This toothed disc drives the rubber belt of a small tracked robot through lugs on the belt's inner face. The lugs are 8 mm wide, 5 mm high and 6 mm long, at a pitch of 15 mm. The belt is 3 mm thick, and the robot's speed asks for 14 lugs a turn.

Flat discs cover both faces and keep the lugs central. Each disc has seven slots, 8 mm wide, that run from its rim in to a radius of 24 mm at every other gap. The two discs are set one gap apart, so every gap is closed at one side and open at the other. Four M4 bolts on a 39 mm circle clamp the pack to a hub. A fixed bearing housing, 27 mm across, stands inside the bore.

The motor's peak torque is 4.5 N m; assume that one lug takes it all. Soil gets under the belt and must not lift the lugs out of mesh. Crop spray wets everything. We build 30 robots a year with two of these each.

Fourteen lugs at 15 mm give a pitch circle of 67 mm in the belt's mid-thickness, so the disc is 64 mm across. I mill it from 10 mm acetal plate in one set-up. Acetal stands the wet and runs on rubber without lubrication, and 60 a year would not repay a mould.

Each gap is 7 mm wide at its narrow part, 1 mm more than a lug is long, and opens outward with flanks at 20° so that the lugs enter freely. The lugs reach in to a radius of 27 mm, but the gaps go on to 24 mm. Those 3 mm are room for soil that would otherwise pack under the lugs, and the lugs push it out sideways through the slots in the discs.

At 29.5 mm, half-way up a lug, 4.5 N m is about 150 N. The tooth is 5.2 mm thick at its narrowest, so bending there is 150 × 2.7/46 = 9 MPa, low for acetal.

The bore is 29.2 mm and clears the housing by 1.1 mm all round. The 4.5 mm bolt holes leave about 2.6 mm of material to the gaps and to the bore.

The part in CadQuery (millimetres):

```python
"""Sprocket."""

from math import cos, radians, sin, tan
import cadquery as cq

clear = {2: 2.4, 3: 3.4, 4: 4.5, 5: 5.5, 8: 8.4}  # clearance holes
lug_h = 5
groove_w = 10
sprocket_d, sprocket_teeth, sprocket_gap_r, sprocket_flank, sprocket_root_d = 64, 14, 3.5, 20, 48
hub_pilot_d = 29
hub_pcd = 39
hub_bolts = [(hub_pcd / 2 * cos(radians(a)), hub_pcd / 2 * sin(radians(a))) for a in (45, 135, 225, 315)]

disc_bore = hub_pilot_d + 0.2
sprocket_gap_x = sprocket_d / 2 - lug_h - 0.8 + sprocket_gap_r  # where the flanks end
sprocket_root_x = sprocket_root_d / 2 + sprocket_gap_r  # the gaps go on, to 3 under the lugs, as room for soil

# the flanks are tangent to a circle of sprocket_gap_r at sprocket_gap_x
flank_x = sprocket_gap_x - sprocket_gap_r * tan(radians(sprocket_flank / 2))
mouth_x = sprocket_d / 2 + 1
mouth_y = sprocket_gap_r + (mouth_x - flank_x) * tan(radians(sprocket_flank))

gap = (
    cq.Workplane("XY")
    .moveTo(sprocket_root_x, sprocket_gap_r)
    .threePointArc((sprocket_root_x - sprocket_gap_r, 0), (sprocket_root_x, -sprocket_gap_r))
    .lineTo(flank_x, -sprocket_gap_r)
    .lineTo(mouth_x, -mouth_y)
    .lineTo(mouth_x, mouth_y)
    .lineTo(flank_x, sprocket_gap_r)
    .close()
    .extrude(groove_w)
)

disc = (
    cq.Workplane("XY")
    .circle(sprocket_d / 2)
    .circle(disc_bore / 2)
    .pushPoints(hub_bolts)
    .circle(clear[4] / 2)
    .extrude(groove_w)
)
for k in range(sprocket_teeth):
    disc = disc.cut(gap.rotate((0, 0, 0), (0, 0, 1), k * 360 / sprocket_teeth))

result = disc
```
